Behind the motor of our mapping drone the nose steps down from a 36 mm flange to a 30 mm tube. Please design the fairing for that step. Measure from the flange's rear face, along the tube's axis. Angles run anticlockwise, seen from the front.

- The 30 mm diameter runs aft from 0: a metal collar to 12, then the tube.
- Three motor leads run back in a bundle 7.4 wide, centred at radius 19.5, at 0°, and dip into an 8 mm wide slot in the collar before 12.
- Two screw heads, 5.5 across and 3 high, sit behind the flange at radius 12.5, at 135° and 315°.
- Four button heads, 5.7 across and 1.65 high, sit on the tube at 28, at 0°, 90°, 180° and 270°. They are fitted after your part.

It slides on from the front before the motor and carries only the propeller's wash. The flange must seat on metal. There are 150 mm free behind it. We build 40 a year.

The part carries no load, so it only has to be smooth, light and full of odd clearances. Sintered nylon gives all of these without tooling at 40 a year.

It is a cone 81.7 long. The outside matches the flange's 36 in front and falls to 31.8 at the rear, where a 0.8 edge nearly meets the tube. The bore is 30.2, which leaves 0.1 all round for glue. The front face stops 0.3 behind the flange, so the flange can't bear on nylon.

A notch 8 wide and 11.7 long lets the leads dip into the collar. Two shallow 6.4 pockets in the front face clear the screw heads, which stand 0.25 proud of the 30 diameter. Four 6.4 holes at 28 let the button screws go in afterwards. The wall there is about 2.2, so the 1.65 heads end up below the surface.

The model, in FreeCAD:

```python
"""Motor housing. A fairing behind the mount's flange, notched for the motor's leads. The motor's can turns bare in the propeller's wash.
z runs forward along the tube's axis, with the flange's rear face at z = -88; x points to 0 degrees."""

import math
import FreeCAD as App
import Part
from FreeCAD import Vector

GLUE = 0.05
TUBE_D = 30
MOTOR_D = 36
MOTOR_CROSS = (19, 25)
MOUNT_FLANGE = -88
MOUNT_SEAT = -100
MOUNT_SCREW_Z = -116
LEAD_SLOT = 8
HOUSING_END, HOUSING_EDGE = -170, 0.8
Z = Vector(0, 0, 1)


def polar(radius, degrees):
    return radius * math.cos(math.radians(degrees)), radius * math.sin(math.radians(degrees))


def boss(start, way, diameter, length):
    """A cylinder from a point along a direction."""
    return Part.makeCylinder(diameter / 2, length, start, way)


MOTOR_SCREW_XYS = [polar(MOTOR_CROSS[k % 2] / 2, 45 + 90 * k) for k in range(4)]  # the 19 x 25 M3 cross of stock outrunners; the leads leave along x
MOUNT_SCREW_XYS = [Vector(*polar(1, 90 * k), 0) for k in range(4)]

neck, front = TUBE_D / 2 + 2 * GLUE, MOUNT_FLANGE - 0.3
end = Vector(0, 0, HOUSING_END)
housing = Part.makeCone(neck + HOUSING_EDGE, MOTOR_D / 2, front - HOUSING_END, end)
housing = housing.cut(boss(end, Z, 2 * neck, front - HOUSING_END))
housing = housing.cut(Part.makeBox(MOTOR_D, LEAD_SLOT, front - MOUNT_SEAT, Vector(0, -LEAD_SLOT / 2, MOUNT_SEAT)))
for x, y in MOTOR_SCREW_XYS[1::2]:
    housing = housing.cut(boss(Vector(x, y, front), -Z, 6.4, 4))
for way in MOUNT_SCREW_XYS:
    housing = housing.cut(boss(Vector(0, 0, MOUNT_SCREW_Z), way, 6.4, MOTOR_D))

result = housing
Part.show(result)
```
